Design the anticlockwise propeller of a 50 g indoor quadcopter. Two go on each drone, 400,000 a year.

Datum: the motor's axis, at the top face of the motor's pod. The plain steel shaft is 1.0 mm across and ends at z 4.7. A guard ring surrounds the propeller: its inner radius is 22.4 mm at z 0 and widens to 25.25 mm at z 5.5. Three spokes cross below; their tops are at z 1.7 near radius 22 mm, and fall away toward the pod. Keep at least 1.5 mm from ring and spokes, because both flex in a knock.

At full power it should lift 0.22 N at 33,000 rpm on 0.9 mN m; the motor's peak is 1.0 mN m. Blades will strike curtains and furniture. An owner must be able to pull a damaged one off by hand and push on a new one.

Blades that hit furniture should bend and recover, so I mould them in polypropylene. The diameter is 44 mm with 24 mm pitch, which leaves 2.1 mm to the ring at the nearest. The blades rise by 2° toward their tips and pass 1.9 mm above the spokes.

Two wide blades suit moulding better than several narrow ones: a 7.4 mm chord lets the section be 0.8 mm thick and still slim, with a 0.2 mm trailing edge. At 33,000 rpm a blade of about 0.08 g pulls with 12 N, which is some 4 to 5 MPa at its root.

The hub is 4.2 mm across and 5.8 mm high. Its blind bore guides the shaft at 1.03 mm and grips it at 0.97 mm only over the last 1.4 mm. I expect it to pull off at about 20 N, to be tested. That friction at 0.5 mm radius holds about 10 mN m, ten times the motor's peak.

The part in build123d (millimetres):

```python
"""Propeller CCW."""

import functools
import math
from build123d import *

POD_TOP_Z = 19.5
POD_ROOF = 0.8
SHAFT_OUT = 5.5
MOTOR_TOP_Z = POD_TOP_Z - POD_ROOF
HUB_Z, HUB_D, HUB_L, HUB_BORE, HUB_NECK, HUB_SHOULDER = 20.2, 4.2, 5.8, 0.97, 1.2, 4.1
HUB_GUIDE, HUB_GRIP = 1.03, 1.4             # the bore guides the shaft and grips only its end, so that a propeller comes off with 20 N
BLADES, BLADE_TAIL, BLADE_CAMBER = 2, 0.2, 0.05  # two wide blades keep a mouldable wall to a ninth of the chord
PROP_R, PROP_PITCH, BLADE_Z, CONING = 22, 24, 2.7, 2  # the blades rise toward their tips, away from the spokes
BLADE_ROWS = [(1, 2.6, 0, 0.9), (4.5, 3.6, 0.2, 0.85), (8, 5.8, 0.4, 0.8), (12, 7.4, 0.3, 0.8), (16, 7.4, -0.1, 0.8), (19.5, 6.2, -0.6, 0.8), (PROP_R - 0.2, 3.8, -1, 0.8)]
AEROFOIL = [(0.03, 0.58), (0.1, 0.9), (0.3, 1), (0.6, 1), (0.85, 0.78)]
BLADE_ROOT_RISE = 2                         # the root's trailing to leading edge, as the hub allows
LEAD_IN = 0.3
PILOT_D = 1.1
LOW = (Align.CENTER, Align.CENTER, Align.MIN)


def slope(degrees):
    return math.tan(math.radians(degrees))


def corners_at(sketch, *points):
    return [v for v in sketch.vertices() if any(math.dist((abs(v.X), v.Y), p) < 0.01 for p in points)]


def pilot(at, mouth_z, end_z, d=PILOT_D, draft=0.0):
    """A pin hole, d across behind the lead-in at its mouth."""
    depth = abs(end_z - mouth_z)
    with BuildSketch(Plane((*at, mouth_z), x_dir=(1, 0, 0), z_dir=(0, -math.copysign(1, end_z - mouth_z), 0))) as hole:
        Polygon((0, 0), (d / 2 + LEAD_IN / 2, 0), (d / 2, LEAD_IN), (d / 2 - depth * slope(draft), depth), (0, depth), align=None)
    revolve(hole.sketch, Axis((*at, 0), (0, 0, 1)), mode=Mode.SUBTRACT)


def blade_point(row, hand, along, side=0.0):
    """(y, z) on a blade's section: along runs from 0 at the nose to 1 at the trailing edge; side, in thicknesses, above the camber line."""
    r, chord, sweep_y, thickness = row
    rise = min(chord * PROP_PITCH / (2 * math.pi * r), BLADE_ROOT_RISE + r / 25)
    camber = 4 * along * (1 - along) * BLADE_CAMBER * chord * min(r / 8, 1)
    z = BLADE_Z + r * slope(CONING) + (0.5 - along) * rise + camber
    return hand * (sweep_y + (0.5 - along) * chord), z + side * thickness * math.hypot(1, rise / chord)


@functools.cache
def propeller(hand):
    """A push-on propeller; hand +1 lifts when it turns anticlockwise. Its origin is under the hub, on the motor's axis, 0.7 above the pod's top face (the brief's datum)."""
    sections, shaft_end = [], MOTOR_TOP_Z + SHAFT_OUT - HUB_Z
    for row in BLADE_ROWS:
        foil = [(0, 0), *AEROFOIL, (1, BLADE_TAIL / row[3])]
        upper, lower = ([blade_point(row, hand, along, way * share / 2) for along, share in foil] for way in (1, -1))
        with BuildSketch(Plane.YZ.offset(row[0])) as section:
            with BuildLine():
                add(Edge.make_spline([Vector(p) for p in upper[:0:-1] + lower], parameters=[-math.sqrt(a) for a, _ in foil[:0:-1]] + [math.sqrt(a) for a, _ in foil]))
                Line(lower[-1], upper[-1])
            make_face()
        sections.append(section.sketch)
    with BuildPart() as blade:
        loft(sections)
    with BuildPart() as prop:
        with BuildSketch(Plane.XZ) as hub:
            Polygon((0, 0), (HUB_D / 2 - 0.6, 0), (HUB_D / 2, HUB_NECK), (HUB_D / 2, HUB_L), (0, HUB_L), align=None)
            fillet(corners_at(hub, (HUB_D / 2, HUB_L)), HUB_L - HUB_SHOULDER)
        revolve()
        with PolarLocations(0, BLADES):
            add(blade.part)
        pilot((0, 0), 0, shaft_end - HUB_GRIP, HUB_GUIDE)
        Cylinder(HUB_BORE / 2, shaft_end, align=LOW, mode=Mode.SUBTRACT)  # pressed on the 1 mm shaft
    return prop.part


result = propeller(1)
```
